This is the front plate of a horseshoe lamp on a pipe crawler. It holds ten lenses and their gasket against 10 m of water, and guards the lenses from knocks. Datum: the camera's axis and the lamp body's front face; y sideways, z up.
- Lenses at (±70, 7), (±73, −22), (±65, −48), (±44, −67), (±15, −76): noses 18.8 mm across, up to 3.9 mm ahead of the face; rims 22 mm, behind the gasket.
- Gasket: 2 mm silicone in a 1.6 mm recess, over the lenses and over the lamp lead's channel, which runs up from them to (12, −16.5). The recess is 9.6 mm wide there and comes within 15.6 mm of the axis.
- M3 taps in the body: (±58, 23), (±82, −38), (±33, −83), (±46, −20), (0, −24).
- Body outline: 178 wide, z 35 to −93, horns rounded.
- On the axis, a 30 mm plug passes. A turning collar of 64 mm diameter starts 5.5 mm ahead of the face.

200 a year.

The thickness has to lie between two neighbours: lens noses reach 3.9 mm ahead of the face, and the collar turns at 5.5 mm. Plate of 5 mm keeps the noses 1.1 mm behind its front and leaves the collar 0.5 mm. Behind that collar no screw head may stand proud, so all nine M3 holes are countersunk.

The plate seats on the lamp body's metal, so the recess alone sets the gasket's squeeze, however hard the screws are drawn. The lens holes are 20 mm, smaller than the 22 mm rims, and open to 24 mm at the front to let the beam out.

It is a flat part with a curved outline, so I laser-cut it from 6061-T6 and drill it in a jig, then nickel-plate it. It covers only the U where the lenses lie and, below the plug, the lead's channel, and stays 1 mm inside the body's edge. Its front edges are chamfered 0.8 mm.

The model, in FreeCAD:

```python
"""Lamp plate, drawn lying flat: the brief's y is x here and its z is y. The back, on the lamp body's face, is z = 0, and the front is up."""

import math
import FreeCAD as App
import Part
from FreeCAD import Vector

SIDES = (1, -1)  # left, right
DOWN = Vector(0, 0, -1)
CLEAR = {1.6: 1.8, 2: 2.4, 2.5: 2.9, 3: 3.4, 4: 4.5, 5: 5.5, 6: 6.6, 8: 9}
CROSS_HEAD = 6.3  # countersink for ISO 7046 M3
EDGE_BEVEL = 0.8  # on the plate's front edges
PLUG_D = 30
LAMP_PLATE_T = 5
LAMP_TOP = 35
LAMP_BOTTOM = -93
LAMP_HORN_R = 22
LENSES = [(s * y, z) for y, z in ((70, 7), (73, -22), (65, -48), (44, -67), (15, -76)) for s in SIDES]
LAMP_PLATE_SCREWS = [(s * y, z) for y, z in ((58, 23), (82, -38), (33, -83), (46, -20)) for s in SIDES] + [(0, -24)]  # the last is behind the collar


def drilled(shape, points, d, depth, countersink):
    """Countersunk through holes, drilled down from the points."""
    r = d / 2
    section = [(0, 0), (countersink / 2, 0), (r, countersink / 2 - r), (r, depth), (0, depth), (0, 0)]
    tools = []
    for p in points:
        profile = Part.makePolygon([p + Vector(x, 0, -z) for x, z in section])
        tools.append(Part.Face(profile).revolve(p, DOWN, 360))
    return shape.cut(tools)


def arc(*points):
    return Part.Arc(*[Vector(x, y, 0) for x, y in points]).toShape()


def lamp_face(less=0.0):
    """The lamp's outline, y to the right: a U with a flattened bottom."""
    # the side arc leaves (89, -27) straight down and ends at (60, -77)
    r = (29**2 + 50**2) / (2 * 29)
    half = math.atan2(29, 50)
    x = 89 - r + r * math.cos(half)
    y = -27 - r * math.sin(half)
    top = [(89, -27), (87, 22), (58, LAMP_TOP), (-58, LAMP_TOP), (-87, 22), (-89, -27)]
    edges = [
        arc((0, LAMP_BOTTOM), (31, -89.2), (60, -77)),
        arc((60, -77), (x, y), (89, -27)),
        *Part.makePolygon([Vector(px, py, 0) for px, py in top]).Edges,
        arc((-89, -27), (-x, y), (-60, -77)),
        arc((-60, -77), (-31, -89.2), (0, LAMP_BOTTOM)),
    ]
    face = Part.Face(Part.Wire(edges))
    if less:
        face = face.makeOffset2D(-less)
    return face


def upright_edges(shape):
    return [e for e in shape.Edges if len(e.Vertexes) == 2
            and abs(e.Vertexes[0].X - e.Vertexes[1].X) < 1e-4
            and abs(e.Vertexes[0].Y - e.Vertexes[1].Y) < 1e-4]


t = LAMP_PLATE_T
plate = lamp_face(1).extrude(Vector(0, 0, t))
horns = [e for e in upright_edges(plate) if abs(e.CenterOfMass.x) > 80 and e.CenterOfMass.y > 0]
plate = plate.makeFillet(LAMP_HORN_R - 1, horns)

notch = Part.makeBox(98, 100, t, Vector(-49, -9, 0))
notch = notch.makeFillet(10, upright_edges(notch))
plate = plate.cut(notch)
plate = plate.cut(Part.makeBox(200, 20, t, Vector(-100, 31, 0)))
tips = [e for e in upright_edges(plate) if e.CenterOfMass.y > 30 and abs(e.CenterOfMass.x) < 50]
plate = plate.makeFillet(12, tips)
plate = plate.cut(Part.makeCylinder(PLUG_D / 2 + 0.3, t))

front = [e for e in plate.Edges if e.CenterOfMass.z > t - 0.01]
plate = plate.makeChamfer(EDGE_BEVEL, front)
plate = drilled(plate, [Vector(y, z, t) for y, z in LENSES], 20, t, countersink=24)
plate = drilled(plate, [Vector(y, z, t) for y, z in LAMP_PLATE_SCREWS], CLEAR[3], t, countersink=CROSS_HEAD)

result = plate
Part.show(result)
```
